Fitters service a gantry robot from steps and need something firm to hold at the top of the frame.

- Mounting: the upright rear face of a top beam. A level T-slot for M6 runs 20 mm below the beam's upper edge.
- A gloved hand must fit, above the beam.
- Load: 500 N in any direction.
- Room: the robot's bridge moves behind the beam, with its underside 104 mm above the beam's top. In an overrun it comes within 18 mm of the mounting face.
- Dry hall, bare hands or gloves.
- 24 a year.

A handle that reached more than 18 mm back would lie under the bridge in an overrun, so a flat plate is the natural form. It is 8 mm 6061-T6, cut on the laser with no bends, then tumbled so that its edges are kind to the hand, and anodised.

The plate is 220 mm wide. It reaches 40 mm down the beam and 88 mm above it, so it stays 16 mm below the bridge's underside. The window is 160 x 32 mm, for four gloved fingers, and leaves a grip 28 mm high.

A pull square to the plate bends the two 30 mm legs beside the window: 500 x 46 / (60 x 8² / 6) = 36 MPa, or 72 MPa if one leg takes it all. The grip between them sees at most 500 x 160 / 4 / (28 x 8² / 6) = 67 MPa, far below yield.

Two 6.6 mm holes, 160 mm apart and 20 mm below the beam's edge, meet the slot. A further pair sits in the upper corners.

The model, in build123d:

```python
"""Handle."""

from build123d import *

Y = Vector(0, 1, 0)
BOTH = (-1, 1)


def grid(first, second):
    return [(a, b) for a in first for b in second]


def mirrored(*values):
    return sorted({side * v for v in values for side in BOTH})


CLEARANCE = {3: 3.4, 4: 4.5, 5: 5.5, 6: 6.6, 8: 9.0}
CELL = 40
HANDLE_W = 220
HANDLE_H = 88
HANDLE_T = 8
HANDLE_BOLT = 80


def rod(d, points, way, length, mode=Mode.ADD):
    with Locations(*[Plane(p, z_dir=way) for p in points]):
        Cylinder(d / 2, length, align=(Align.CENTER, Align.CENTER, Align.MIN), mode=mode)


def drill(d, points, way, depth):
    rod(d, points, way, depth, Mode.SUBTRACT)


def prism(outline, plane, length, mode=Mode.ADD, radius=0):
    with BuildSketch(plane) as section:
        Polygon(*outline, align=None)
        if radius:
            fillet(section.vertices(), radius)
    extrude(section.sketch, length, dir=plane.z_dir, mode=mode)


def pad(xs, ys, radius, plane, length, mode=Mode.ADD):
    prism([(xs[0], ys[0]), (xs[1], ys[0]), (xs[1], ys[1]), (xs[0], ys[1])], plane, length, mode, radius)


def at_y(y, points):
    return [Vector(x, y, z) for x, z in points]


def facing_front(y):
    """A sketch plane of x and z at y; extrusions run toward the front."""
    return Plane.XZ.offset(-y)


with BuildPart() as handle:
    pad(mirrored(HANDLE_W / 2), (-CELL, HANDLE_H), 8, facing_front(HANDLE_T), HANDLE_T)
    pad(mirrored(80), (28, 60), 6, facing_front(HANDLE_T), HANDLE_T, Mode.SUBTRACT)
    drill(CLEARANCE[6], at_y(0, grid(mirrored(96), [67]) + grid(mirrored(HANDLE_BOLT), [-CELL / 2])), Y, HANDLE_T)

result = handle.part
```
